- Stiff spine inside a soft sleeve that keeps wafers in their cassette. A rotor has two; 400 a year.
- Heights are from the front face of the base plate, which has a 10.1 mm seat, 4 mm deep, with a weld groove round it.
- The PTFE sleeve runs from 0 to 154 mm. Its bore is 9.9 mm for the first 12 mm, 9.6 mm for the last 4.5 mm and 9.53 mm between.
- By hand the sleeve must slide on, turn and come off, yet seal at both ends and not creep off.
- A steel ring backs the sleeve from 145 to 150 mm.
- The sleeve weighs 18 g, 67.5 mm from the spin axis, at 2,600 rpm.
- Exposed to water, traces of acid and 80 °C nitrogen. Polishing takes up to 10 µm off each face.

Bending at the plate settles the thickness. The 89 g core and its sleeve pull with 535 N. Fixed at the foot and backed by the ring, a 10 mm root sees 535 × 147.5 / 8 / 98 = 100 MPa, about half the yield of 316L.

The root keeps 10 mm for 10 mm above the plate, where it also grips the sleeve's foot by 0.1 mm. Above it the core drops to 9.4 mm, clear of the bore, so only the land drags until the sleeve's foot reaches the root.

Near the tip a 9.7 mm land, 1.5 mm long, seals the sleeve's mouth, again 0.1 mm tight. It is wider than the 9.53 mm bore behind it, so the sleeve can't creep off. Slopes 1 mm long and a 9.1 mm tip lead the sleeve on. Polishing leaves at least 0.08 mm of the nominal grip.

At 158 mm long the core is too slender to turn well, so drawn bar is ground centreless, with every diameter above the root in one profile.

The model, in CadQuery:

```python
"""Retainer core. Z runs from its foot, at the bottom of the seat, 4 mm below the plate's front face."""

import cadquery as cq

EDGE = 0.4  # chamfer on the core's foot
SEAT_DEPTH = 4
RING_T = 5
ROOM = 145  # from plate to ring; all 25 wafers lie between them
SLEEVE_L = ROOM + RING_T + 4
CORE_D, CORE_L = 9.4, SEAT_DEPTH + SLEEVE_L  # clear in the tube as extruded
ROOT_D, ROOT_L = 10, 10  # the bar as drawn, where it bends most; it anchors the sleeve's foot
LAND_D, LAND_L = 9.7, 1.5  # seals the sleeve's head; wider than the tube's bore, so the sleeve can't walk off
RAMP, TIP_D = 1, 9.1  # length of the slopes beside root and land, and the lead-in at the tip
LAND_Z = SLEEVE_L - RAMP - LAND_L
CORE_PROFILE = [(d / 2, SEAT_DEPTH + z) for d, z in [
    (ROOT_D, ROOT_L), (CORE_D, ROOT_L + RAMP), (CORE_D, LAND_Z - RAMP), (LAND_D, LAND_Z), (LAND_D, LAND_Z + LAND_L), (TIP_D, SLEEVE_L)]]

core = (
    cq.Workplane("XZ")
    .polyline([(0, 0), (ROOT_D / 2 - EDGE, 0), (ROOT_D / 2, EDGE), *CORE_PROFILE, (0, CORE_L)])
    .close()
    .revolve(360, (0, 0, 0), (0, 1, 0))
)

result = core
```
